- One of two side plates that carry a lifting arm's two main shafts above a robot's deck.
- Datum: y rearward from the front axle, z up from the floor.
- Shafts, 30 mm: at (620, 835) and (667, 587). Their full diameter ends 0.5 mm inside the plate's outer face, with a 1 mm chamfer. Both must run in line with the opposite plate.
- It stands on the deck at z 315, between two 5 mm angles clamped by M10 screws at y 356, 473 and 590 (z 347 and 374 each); at (320, 412), (355, 465), (390, 518); and at (565, 402), (585, 448), (605, 494), (625, 540), with four more 40 mm behind these.
- A brace plate lies ahead: its edge rises at y 272 to z 387, then slopes to (369, 534).
- A stiffening channel is joined to the outer face.
- Loads: 7 kN upward at the upper shaft, 4 kN rearward at the lower.
- Outdoors. 60 a year.

The plate has to bring two shaft loads down into a field of screws, so it is a broad triangle with no narrow neck. Its front edge follows the brace with about 1 mm between them. The top is rounded at 42 mm about the upper shaft, which leaves 27 mm of metal round that seat; the lower seat has about as much.

I take 10 mm S355. The upper seat bears on 8 mm, from its inner lead-in to the shaft's chamfer: 7,000 / (30 × 8) = 29 MPa. That is low, so the thickness serves stiffness more than strength.

Laser cutting gives the outline and the seventeen 11 mm screw holes. It does not give shaft seats, and welding on the channel moves the plate. The two 30 mm seats are therefore reamed in one setting after welding and get 0.5 mm lead-ins on both faces. The clearance in the screw holes lets the shafts line up the pair before the nuts are tightened.

The model, in build123d:

```python
"""Upright, drawn flat: x is the brief's y, y is the brief's z, and z runs through the thickness."""

import math
from build123d import *

CLEAR = {3: 3.4, 4: 4.5, 5: 5.5, 6: 6.6, 8: 9, 10: 11, 12: 13.5, 16: 17.5}
LEAD_IN = 0.5
BEAM_Z = 235
BEAM_H = 150
BEAM_TOP = BEAM_Z + BEAM_H / 2
DECK_T = 5
DECK_TOP = BEAM_TOP + DECK_T
UPRIGHT_T = 10
ARM_PIVOT, LOWER_PIVOT = (620, 835), (667, 587)
RAIL_Z, UPRIGHT_TOE, UPRIGHT_TOP_R = 387, 273, 42
UPRIGHT_OUTLINE = [(UPRIGHT_TOE, DECK_TOP, 0), (612, DECK_TOP, 0), (660, 394, -30), (690, 540, 0), (715, 625, 20), (700, 760, 12), (*ARM_PIVOT, UPRIGHT_TOP_R), (UPRIGHT_TOE, RAIL_Z, 0)]
RAIL_BOLTS = [(y + 117 * k, z) for k in range(5) for y, z in ((122, 347), (122 + 17 * (k == 0), 374))]
EAR_BOLTS = [(y + 35 * k, 412 + 53 * k) for y in (260, 320) for k in range(3)]
HEEL_BOLTS = [(y + 20 * k, 402 + 46 * k) for y in (565, 605) for k in range(4)]
UPRIGHT_BOLTS = RAIL_BOLTS[4:] + EAR_BOLTS[3:] + HEEL_BOLTS
SHAFT_D = 30
SHAFT_SEAT = SHAFT_D


def heading(a, b):
    return math.degrees(math.atan2(b[1] - a[1], b[0] - a[0]))


def closed(turns):
    """A face from (start, middle, end) of each arc, joined by straight lines."""
    edges = []
    for (a, m, b), (following, _, _) in zip(turns, turns[1:] + turns[:1]):
        if (b - a).length > 1e-6:
            edges.append(Edge.make_three_point_arc(a, m, b))
        if (following - b).length > 1e-6:
            edges.append(Edge.make_line(b, following))
    return Face(Wire(edges))


def belt(circles):
    """The outline that runs anticlockwise round circles (x, y, radius); a negative radius is hollow."""
    normals = [math.radians(heading(a, b)) - math.acos((a[2] - b[2]) / math.dist(a[:2], b[:2])) for a, b in zip(circles, circles[1:] + circles[:1])]
    turns = []
    for k, (x, y, r) in enumerate(circles):
        sweep = (normals[k] - normals[k - 1]) % math.tau - (math.tau if r < 0 else 0)
        turns.append(tuple(Vector(x + r * math.cos(a := normals[k - 1] + sweep * f), y + r * math.sin(a)) for f in (0, 0.5, 1)))
    return closed(turns)


def turned(*profile):
    """The half section (radius, z, chamfer) of a turned piece, ready to revolve."""
    spots, points = [Vector(*p[:2]) for p in profile], []
    for k, p in enumerate(spots):
        c = profile[k][2] if len(profile[k]) > 2 else 0
        points += [p + (spots[k - 1] - p).normalized() * c, p + (spots[(k + 1) % len(spots)] - p).normalized() * c] if c else [p]
    return Plane.XZ * Face(Wire.make_polygon(points))


def holes(points, d):
    """Round holes in the open sketch."""
    with Locations(*points):
        Circle(d / 2, mode=Mode.SUBTRACT)


def bore(points, d, t):
    """Bored seats through a plate, with a lead-in on both faces."""
    with Locations(*points):
        add(Solid.revolve(turned((0, 0), (d / 2 + LEAD_IN, 0), (d / 2, LEAD_IN), (d / 2, t - LEAD_IN), (d / 2 + LEAD_IN, t), (0, t)), 360, Axis.Z), mode=Mode.SUBTRACT)


with BuildPart() as upright:
    with BuildSketch():
        add(belt(UPRIGHT_OUTLINE))
        holes(UPRIGHT_BOLTS, CLEAR[10])
    extrude(amount=UPRIGHT_T)
    bore([ARM_PIVOT, LOWER_PIVOT], SHAFT_SEAT, UPRIGHT_T)

result = upright.part
```
